Two of these carry a mower's sprung bumper ahead of its front axle beam, one on each side. Distances count forward from the beam's front face, to which the part is welded. The bumper hangs on an upright steel sleeve, 13 mm across, that stands at 163 mm and must be free to move 12 mm back and no further. A coil spring 16 mm across and a plunger of 16.6 mm push the sleeve forward and need guiding in line with it.

From below, a plate is screwed on with M4 at 16, 48 and 80 mm. A sensor sits on the outer side with two M3 screws, at 114.5 and 128.5 mm. The bumper leaves 26.9 mm of height. Someone may lift the nose by the bumper, which puts 160 N on each sleeve. Mud and rain get in; 1,600 a year.

A hollow section can be arm and spring guide in one. Box tube of 25.4 mm with a 4 mm wall has a bore of 17.4 mm, close round the 16 mm spring and the 16.6 mm plunger. It fits the 26.9 mm of height with 1.5 mm of play. The tube is S235, sawn to 180 mm, and welds squarely to the beam. Ordinary welded tube won't do: the bead inside its seam can be higher than the 0.8 mm of play that the plunger has in the bore, and would jam it. So the tube is ordered with its inner bead cut down to 0.25 mm or less, which leaves the plunger 0.55 mm of play.

The sleeve runs in a slot through top and bottom walls. At 25 mm long it allows the 13 mm sleeve exactly 12 mm of travel, so its ends are the stops. At 14.4 mm wide it lets the bumper skew a little when it is hit at one tip. In front of the slot 10.5 mm of tube remain.

The 4 mm wall also takes the M4 threads below. The sensor's M3 holes go through both sides, so one piece serves left and right. Lifting the nose gives 160 N × 163 mm = 26 N m, or 12 MPa at the beam.

The part in build123d (millimetres):

```python
"""Bumper arm. x points to the mower's tail, with the beam's front face at x = -898.05; the arm's underside lies on z = 0."""

from build123d import *

MOULD_WALL = 3
TUBE = 25.4
BEAM_X = -879
BEAM = 38.1
ARM_END_X = -1078
ARM_WALL = 4  # order the tube with an inner seam bead of 0.25 at most, or the plunger may jam
BUMPER_BOLT_X = -1061
BUMPER_TRAVEL = 12
BUMPER_BACK_X = -1002
UNDER_SCREW_X = (-978, -946, -914)
REED_L = 23
SIDES = (-1, 1)  # here ahead of and behind the sensor's middle


def rod(d, start, way, length):
    return Solid.make_cylinder(d / 2, length, Plane(start, z_dir=way))


def holes(d, spots, z0=-1, z1=20):
    return [rod(d, (x, y, z0), (0, 0, 1), z1 - z0) for x, y, *_ in spots]


def box_tube(width, height, wall, x0, x1):
    """A length of tube along x that lies on z = 0."""
    with BuildPart() as tube:
        with BuildSketch(Plane.YZ.offset(x0)):
            with Locations((0, height / 2)):
                RectangleRounded(width, height, wall + 0.5)
                RectangleRounded(width - 2 * wall, height - 2 * wall, 0.5, mode=Mode.SUBTRACT)
        extrude(amount=x1 - x0)
    return tube.part


BEAM_FACE = BEAM_X - BEAM / 2
SLEEVE_D = 13
SLOT_W = 14.4
REED_X = BUMPER_BACK_X - MOULD_WALL - 3 - REED_L / 2
REED_SCREW_X = [REED_X + s * 7 for s in SIDES]

with BuildPart() as arm:
    add(box_tube(TUBE, TUBE, ARM_WALL, ARM_END_X, BEAM_FACE))
    with BuildSketch(Plane.XY):
        with Locations((BUMPER_BOLT_X + BUMPER_TRAVEL / 2, 0)):
            SlotOverall(BUMPER_TRAVEL + SLEEVE_D, SLOT_W)
    extrude(amount=TUBE, mode=Mode.SUBTRACT)
    add(holes(4, [(x, 0) for x in UNDER_SCREW_X], -1, 5), mode=Mode.SUBTRACT)
    add([rod(3, (x, -TUBE, TUBE / 2), (0, 1, 0), 2 * TUBE) for x in REED_SCREW_X], mode=Mode.SUBTRACT)

result = arm.part
```
